- Rear wall of a tube furnace's lower case; it carries the lid's hinges.
- Datum: middle of the length, at the lid joint; x toward the outlet, z up, in mm.
- Folded case ends stand 597 apart inside. The folded floor's underside is at z -335.
- The lid's back starts at z 0.75. Metal must not touch there, as the halves close on their insulation.
- A folded ledge, 500 long and 20 deep, is welded to the wall's inner face at z -6 to -24. It carries the rear side of the heating chamber.
- Hinge screws, M5: x ±152 and ±188, z -32. Each hinge loads the wall with up to 250 N.
- A heat shield 414 wide slides out rearward at z -167 to -188.
- Hatch cover: 464 x 196, centred on z -223; M4 screws at x ±221, z -146 and -300.
- M16 cable fittings at (265, -290), (-265, -290) and (265, -233); M20 at (-100, -75).
- Screws go in from outside, with no hand behind.
- Warm, dry air; 40 a year.

This wall is a flat laser-cut sheet of 1.5 mm DC01, 597 x 334.25 mm. The folded ends and floor are welded along three of its edges, and the ledge inside the top one. Together they stiffen it, so it needs no folds of its own. Powder coat follows the welding.

- **Top edge:** it stops 0.75 mm below the joint. With the lid's own 0.75 mm this leaves a 1.5 mm gap, and the insulation closes first.
- **Hatch:** 420 x 176 mm lets the shield out with 3 mm to spare on each side. The cover laps it by 22 mm at the sides and 10 mm above and below.
- **Screw holes:** sized for pressed-in nuts, because nobody can reach behind. At a hinge, two 6.4 mm holes share 250 N. The nuts' shanks reach 0.9 mm into the sheet, so it bears 125 / (6.4 x 0.9) = 22 MPa.
- **Cable holes:** 16.3 and 20.3 mm, 0.3 mm over the fittings' threads.

CAD program (CadQuery, mm):

```python
"""Case back, drawn flat: y here is the case's z (up), and z here runs into the case from the wall's outer face."""

import cadquery as cq


def pm(size, middle=0):
    return middle - size, middle + size


def grid(xs, ys):
    return [(x, y) for x in xs for y in ys]


def about(middles, spots):
    return [(u + x, v + y) for u, v in middles for x, y in spots]


SHEET = 1.5
CLINCH_HOLE = {3: 4.2, 4: 5.4, 5: 6.4, 6: 8.75}
GLAND_HOLE = 16.3
CASE_L = 600
CASE_H = 335
SPLIT = 0.75
INNER_X = CASE_L / 2 - SHEET
HINGE_X = pm(170)
HINGE_HOLES = grid(pm(18), [-32])
SERVICE_Z = -223
SERVICE_HOLE = (420, 176)
SERVICE_SCREWS = grid(pm(221), pm(77))
MAINS_GLAND = (265, -290)
LOOP_GLAND = (-100, -75)
LOOP_THREAD = 20
FAN_SOCKET = (-265, -290)
COVER_SOCKET = (265, -233)

service_window = (
    cq.Workplane("XY", origin=(0, SERVICE_Z, 0))
    .rect(*SERVICE_HOLE)
    .extrude(SHEET)
    .edges("|Z")
    .fillet(5)
)

back = (
    cq.Workplane("XY")
    .center(0, -(CASE_H + SPLIT) / 2)
    .rect(2 * INNER_X, CASE_H - SPLIT)
    .extrude(SHEET)
    .cut(service_window)
)

back = (
    back.faces(">Z")
    .workplane(origin=(0, 0, 0))
    .tag("face")
    .pushPoints(about([(0, SERVICE_Z)], SERVICE_SCREWS))
    .hole(CLINCH_HOLE[4])
    .workplaneFromTagged("face")
    .pushPoints(about(grid(HINGE_X, [0]), HINGE_HOLES))
    .hole(CLINCH_HOLE[5])
    .workplaneFromTagged("face")
    .pushPoints([MAINS_GLAND, FAN_SOCKET, COVER_SOCKET])
    .hole(GLAND_HOLE)
    .workplaneFromTagged("face")
    .pushPoints([LOOP_GLAND])
    .hole(LOOP_THREAD + 0.3)
)

result = back
```
